Needed, 60 a year: the piece that grips a circle welder's upright shaft and hangs it on a winch rope, in a shop full of spatter. Its datum is the middle of its top edge against a plate 76.2 wide behind it, with y forward and z down, in mm. The plate brings 5/16-18 screws, reaching in 14, at x ±27, z 16.1 and 60.1, and leaves a set screw accessible at x 0, z 12. The 31.75 shaft enters from below on an axis at y 24, carries 1,000 N and must be easy to find by feel. The rope's eye, 6 thick and 25 across with a sleeve 8 thick above, hangs on a cross bolt of 12.7 with a shoulder 38.1 long, at y 62, z 38.1; it pulls up to 2.5 kN.

The block needs a bore, two ears and a flat back in one piece, so that rope and shaft keep their places. I mill it from 6061 bar in several set-ups and anodise it. It is 76.2 mm wide, high and deep.

The bore is 31.85 mm, 0.1 mm over the shaft, with a lead-in 3 mm deep and 30 degrees a side underneath to guide the shaft home. Two 5/16 set screws at right angles, from behind and from the right, clamp the shaft. If both work loose, nothing else in the bore holds the shaft, and it drops out with its 1,000 N. So a 6 x 50 mm spring pin goes through it from side to side, with its axis 5 mm above the block. I ask the welder's designer to let the shaft stand 12 mm out of the top and to drill it 6 mm across, 7 mm below its upper end. The pin is driven in once the shaft is clamped, and the welder isn't used without it. It reaches 9 mm past the bore on either side, so a loose shaft sinks 2 mm and then hangs on the block's flat top, which I keep clear for it.

The ears stand 16 mm apart, which clears the eye and its sleeve, and are 11 mm thick each. At 2.5 kN the cross bolt presses them with about 9 MPa. They taper to 38.1 mm high. Between slot and bore 4.5 mm of wall remains, and 2.8 mm at the mouth of the lead-in.

The part in CadQuery (millimetres):

```python
"""Coupling block. The origin is the brief's datum, but here y runs backward and z up, so the brief's y and z are negative."""

from math import radians, tan
import cadquery as cq

IN = 25.4
SIDES = (-1, 1)
UNC_5_16_D, UNC_5_16_PITCH, UNC_5_16_CORE = 5 / 16 * IN, IN / 18, 6.5
LEAD_IN_ANGLE = 60
SLIDE_W = 3 * IN
COUPLING_H, COUPLING_D, COUPLING_SIDE, COUPLING_BORE, BORE_Y = 3 * IN, 1.75 * IN, 30, 1.25 * IN + 0.1, -24
EAR_L, EAR_W, EAR_GAP, EAR_TIP, EYE_Y, CROSS_D = 1.25 * IN, 1.5 * IN, 16, 1.5 * IN, -62, IN / 2
COUPLING_SCREW_X, COUPLING_PITCH, REAR_SET_Z, BORE_LEAD = 27, 44, -12, 3  # screws of the coupling block, and the lead-in under its bore

COUPLING_POINTS = [(s * COUPLING_SCREW_X, (t * COUPLING_PITCH - COUPLING_H) / 2) for s in SIDES for t in SIDES]
EYE_Z = -COUPLING_H / 2
COUPLING_PLAN = [(SLIDE_W / 2, 0), (SLIDE_W / 2, -COUPLING_SIDE), (EAR_W / 2, -COUPLING_D), (EAR_W / 2, -COUPLING_D - EAR_L)]
EAR_SIDE = [(-COUPLING_D, 0), (-COUPLING_D - EAR_L, EYE_Z + EAR_TIP / 2), (-COUPLING_D - EAR_L, EYE_Z - EAR_TIP / 2), (-COUPLING_D, -COUPLING_H)]

# plan with the gap between the ears, trimmed to the side view
block = cq.Workplane("XY").polyline([(-x, y) for x, y in COUPLING_PLAN] + COUPLING_PLAN[::-1]).close().extrude(-COUPLING_H)
gap = cq.Workplane("XY").center(0, -COUPLING_D - EAR_L / 2).rect(EAR_GAP, EAR_L).extrude(-COUPLING_H)
side = cq.Workplane("YZ").polyline([(0, 0), *EAR_SIDE, (0, -COUPLING_H)]).close().extrude(SLIDE_W, both=True)
block = block.cut(gap).intersect(side)

# shaft bore with its lead-in; the flat top beside it stays clear for the pin that catches the shaft
bore_r = COUPLING_BORE / 2
lead_r = bore_r + BORE_LEAD * tan(radians(LEAD_IN_ANGLE / 2))
shaft_bore = (
    cq.Workplane("XZ", origin=(0, BORE_Y, -COUPLING_H))
    .polyline([(0, 0), (lead_r, 0), (bore_r, BORE_LEAD), (bore_r, COUPLING_H), (0, COUPLING_H)])
    .close()
    .revolve(360, (0, 0, 0), (0, 1, 0))
)
block = block.cut(shaft_bore)

# cross hole through the ears
right = cq.Workplane("YZ", origin=(EAR_W / 2, 0, 0))
block = block.cut(right.center(EYE_Y, EYE_Z).circle(CROSS_D / 2).extrude(-EAR_W))

# set screws, from the back and from the right into the bore
rear_set = cq.Workplane("XZ").center(0, REAR_SET_Z).circle(UNC_5_16_D / 2).extrude(-BORE_Y - COUPLING_BORE / 2 + 1)
side_set = (
    cq.Workplane("YZ", origin=(SLIDE_W / 2, 0, 0))
    .center(BORE_Y, EYE_Z)
    .circle(UNC_5_16_D / 2)
    .extrude(-((SLIDE_W - COUPLING_BORE) / 2 + 1))
)
block = block.cut(rear_set).cut(side_set)

# blind tapped holes in the back
screws = cq.Workplane("XZ").pushPoints(COUPLING_POINTS).circle(UNC_5_16_D / 2).extrude(17)
cores = cq.Workplane("XZ").pushPoints(COUPLING_POINTS).circle(UNC_5_16_CORE / 2).extrude(17 + 2 * UNC_5_16_PITCH)  # room under the tap
block = block.cut(screws).cut(cores)

result = block
```
